When power fails, a spring drops a pin beside a robot joint's motor shaft. We need the wheel that the pin catches.

The wheel sits round a 33 mm shaft, between two friction linings of 46 mm outside and 33.3 mm inside diameter. A spring clamps them, so the wheel turns with the shaft but slips at 6.4 Nm. The pin is 3 mm thick, stands 34 mm from the axis and drops by 2.5 mm. When lifted it clears the wheel by 0.8 mm. Motor leads begin 42 mm from the axis.

The joint follows through a 100:1 gear and may sag by no more than 1° before it is caught from rest. The space is dry and closed. Every arm has two such joints, which makes 300 wheels a year.

A flat wheel with spokes can be laser cut in one piece, and stainless 304 needs no plating that could rub off on the linings. Tumbling removes the burrs.

Six spokes put a stop every 60° of shaft, or 0.6° at the joint. They are 6 mm wide with parallel flanks, which meet the pin squarely and don't push it back up. Their tips reach 35 mm from the axis, just past the pin's centre and well short of the leads.

The caught spoke takes 6.4 / 0.034 = 190 N, 3 mm out from its root. That bends it with 190 × 3 / 9.1 mm³ = 62 MPa, well below yield.

At 1.52 mm thick, the pin reaches right through: it has 1.7 mm of its drop left after the clearance. The 33.3 mm bore runs free on the shaft, so only the linings pass torque.

The model, in FreeCAD:

```python
"""Large brake star."""

import FreeCAD as App
import Part
from FreeCAD import Vector

Z = Vector(0, 0, 1)
STAR_T = 1.52
SPOKE_W = 6
BRAKE_A = 180
STAR_POINTS = 6

ball = (30, 42, 7)
brake_r = 34


def star_outline(brake_r):
    """Six spokes, whose flanks meet the brake pin squarely; as drawn the pin stands between two."""
    half, root, tip = SPOKE_W / 2, brake_r - 3, ((brake_r + 1) ** 2 - SPOKE_W ** 2 / 4) ** 0.5
    spoke = [Vector(root, -half, 0), Vector(tip, -half, 0), Vector(tip, half, 0), Vector(root, half, 0)]
    turns = [App.Rotation(Z, BRAKE_A + (k + 0.5) * 360 / STAR_POINTS) for k in range(STAR_POINTS)]
    return [turn.multVec(p) for turn in turns for p in spoke]


def star_bore(ball):
    return ball[0] + 3.3


points = star_outline(brake_r)
star = Part.Face(Part.makePolygon(points + points[:1])).extrude(Z * STAR_T)

# Round the roots of the spokes; the tips stay sharp
roots = [e for e in star.Edges
         if e.BoundBox.ZLength > STAR_T / 2 and e.CenterOfMass.distanceToPoint(Vector(0, 0, STAR_T / 2)) < brake_r]
star = star.makeFillet(1, roots)
star = star.cut(Part.makeCylinder(star_bore(ball) / 2, STAR_T))

result = star
Part.show(result)
```
